Three long shafts carry torque from gearheads at a robot's elbow to pinions at its wrist. One design should serve all three.

At one end is a steel splined coupling, at the other a steel pinion; the faces where the shaft butts against them are 816 mm apart. Both will be turned to fit whatever ends you choose, and both can be welded. A bearing of 25 mm bore has to pass along the shaft during assembly.

The worst shaft carries 35 N m rated and 83 N m peak, reversing; the fastest turns at up to 375 rpm. It runs inside a closed, dry forearm, and every kilogram there costs the robot payload. Yearly need: 1,200.

The load is pure torsion, so the metal belongs at the outside: a tube. Twenty millimetres passes the 25 mm bearing and leaves room for a coupling socket around it. With a 3 mm wall the peak stress is 16TD/π(D⁴ - d⁴) = 16 × 83,000 × 20/(π × 121,600), about 70 MPa. S355 stands that with ease and welds well at both ends.

Stiffness is the weaker side: at peak the shaft twists about 4°. A solid bar of the same size would cut that by only a quarter and weigh twice as much.

Precision tube is straight and round enough to run at 375 rpm as drawn; its first bending speed is near 4,000 rpm. So the part is simply sawn to 816 mm, with square ends and no machining. The neighbours bring the splines and teeth.

The part in build123d (millimetres):

```python
"""Wrist shaft."""

import math
from build123d import *

ADD = Mode.ADD
HERE = Location()


def corners(points):
    """Each corner of a closed outline with the ways to its neighbours and its radius or chamfer."""
    for before, p, after in zip(points[-1:] + points[:-1], points, points[1:] + points[:1]):
        at = Vector(*p[:2])
        yield at, (Vector(*before[:2]) - at).normalized(), (Vector(*after[:2]) - at).normalized(), p[2] if len(p) > 2 else 0


def chamfered(profile):
    """A turned profile of (diameter, z, chamfer) as (radius, z) points."""
    out = []
    for at, back, on, c in corners([(p[0] / 2, *p[1:]) for p in profile]):
        out += [at + back * c, at + on * c] if c else [at]
    return [(p.X, p.Y) for p in out]


WRIST_L = 1407
SHAFT_D, SHAFT_WALL, SHAFT_FROM, SHAFT_TO = 20, 3, 366, WRIST_L - 225


def outline(points, on=HERE):
    """A sketch through corners (x, y, radius)."""
    marks = []
    for at, back, ahead, r in corners(points):
        half = math.acos(max(-1, min(1, back.dot(ahead)))) / 2
        reach = r / math.tan(half)
        marks.append((at + back * reach, at + (back + ahead).normalized() * (r / math.sin(half) - r) if r else None, at + ahead * reach))
    with BuildSketch(Plane(on)) as sketch:
        with BuildLine():
            for (start, middle, end), following in zip(marks, marks[1:] + marks[:1]):
                if middle is not None:
                    ThreePointArc(start, middle, end)
                if (following[0] - end).length > 1e-4:
                    Line(end, following[0])
        make_face()
    return sketch.sketch


def turned(profile, places=(HERE,), mode=ADD):
    with BuildPart() as body:
        revolve(outline(chamfered(profile), Plane.XZ.location), Axis.Z)
    add([place * body.part for place in places], mode=mode)


with BuildPart() as tube:
    turned([(SHAFT_D - 2 * SHAFT_WALL, SHAFT_FROM), (SHAFT_D, SHAFT_FROM), (SHAFT_D, SHAFT_TO), (SHAFT_D - 2 * SHAFT_WALL, SHAFT_TO)])

result = tube.part
```
